In a pallet truck's lift linkage, this pin joins a pair of plates to the part that swings between them. The plates are 12.7 mm thick and 97 mm apart inside, with reamed 20 mm bores; an M5 screw in the mid-plane of one plate must lock the pin against turning and sliding. The swinging part runs on two dry, PTFE-lined bushes of 20 mm bore, whose middles, at the worst joint, lie 37 mm either side of the centre. There it brings 26 kN, in slow swings of under 60°. Neighbouring steel leaves 131 mm of length. There is no greasing, and 600 pins are needed a year.

Each plate takes 13 kN, 17.6 mm outside the middle of its bush, which bends the pin by 229 N m. At 20 mm diameter that is 292 N/mm²: mild steel would yield and S355 would have little left, so the pin is 42CrMo4.

Dry bushes wear quickly on a soft or rough shaft. The pin is therefore turned, induction hardened and ground to 19.96 mm, which slides into the reamed bores.

It is 124.4 mm long, so it passes both plates by 1 mm and stays clear of the neighbours. A head would take up that room, so the pin is plain, with 1 mm chamfers to lead it in. A groove 6 wide and 1 deep, 54.9 mm from the middle, lies under the locking screw. The screw's tip sits in it and holds the pin endways, and any burr it raises stays below the surface, so the pin can be drawn out again.

CAD program (FreeCAD, mm):

```python
"""Clevis pin. For the rods' eyes and the tandems."""

import FreeCAD as App
import Part
from FreeCAD import Vector

PLATE_13 = 12.7
PIN = 20
PIN_PLAY = 0.04
PIN_GROOVE = (6, 1)
ARM_INSIDE = 48.5


def ring(bore, outside, z0, z1):
    """A square-edged ring around the z axis."""
    base = Vector(0, 0, z0)
    return Part.makeCylinder(outside / 2, z1 - z0, base).cut(Part.makeCylinder(bore / 2, z1 - z0, base))


half_length = ARM_INSIDE + PLATE_13 + 1
groove_at = ARM_INSIDE + PLATE_13 / 2

r, (width, depth) = (PIN - PIN_PLAY) / 2, PIN_GROOVE
pin = Part.makeCylinder(r, 2 * half_length, Vector(0, 0, -half_length))
pin = pin.makeChamfer(1, [e for e in pin.Edges if isinstance(e.Curve, Part.Circle)])
pin = pin.cut(ring(PIN - 2 * depth, PIN, groove_at - width / 2, groove_at + width / 2))

result = pin
Part.show(result)
```
